Two ball bearings, 10 x 19 x 5, share one straight through bore in a robot joint. The bore is 19.02 mm across and 22 mm long, and has no shoulder. We need something between the bearings that stops both outer rings, so that each ends 0.1 mm below its face of the boss. Screw heads lap over the rings there and must not press on them.

The inner rings and shields reach out to almost 17 mm diameter and must stay untouched. A 12 mm collar on the shaft turns in the space between. Allow for 390 N along the shaft, either way. The piece is fitted once, for life, and 1,200 are needed a year.

A plain sleeve does this, and it lets the boss be bored in one pass. Its length follows from the boss: 22 − 2 × 5 − 2 × 0.1 = 11.8 mm.

The outside is 18.96 mm, which leaves 0.03 mm all round for retaining compound in the 19.02 mm bore. The inside is 17 mm, so the sleeve touches only the outer rings and clears the collar by 2.5 mm. Small chamfers on the outer edges ease it in. What is left of each end face is about 38 mm², so 390 N presses with some 10 MPa, which 6061 takes easily.

Both faces have to be parallel, or the bearings would sit askew. So the sleeve is drilled, turned and parted off in one chucking.

CAD program (CadQuery, mm):

```python
"""Bearing spacer. The shoulder of both outer rings in a boss, whose seats are bored through in one pass."""

import cadquery as cq

LEAD_IN = 0.3
BOSS_HALF = 11
BEARING_W = 5
SPACER_D, SPACER_BORE, RING_SINK = 18.96, 17, 0.1  # the outer rings stop on a bonded sleeve, so far below the faces that the widest ring clears the keepers
SPACER_HALF = BOSS_HALF - RING_SINK - BEARING_W

spacer = (
    cq.Workplane("XY", origin=(0, 0, -SPACER_HALF))
    .circle(SPACER_D / 2)
    .extrude(2 * SPACER_HALF)
    .faces("<Z or >Z")
    .edges()
    .chamfer(LEAD_IN)
    .cut(
        cq.Workplane("XY", origin=(0, 0, -SPACER_HALF))
        .circle(SPACER_BORE / 2)
        .extrude(2 * SPACER_HALF)
    )
)

result = spacer
```
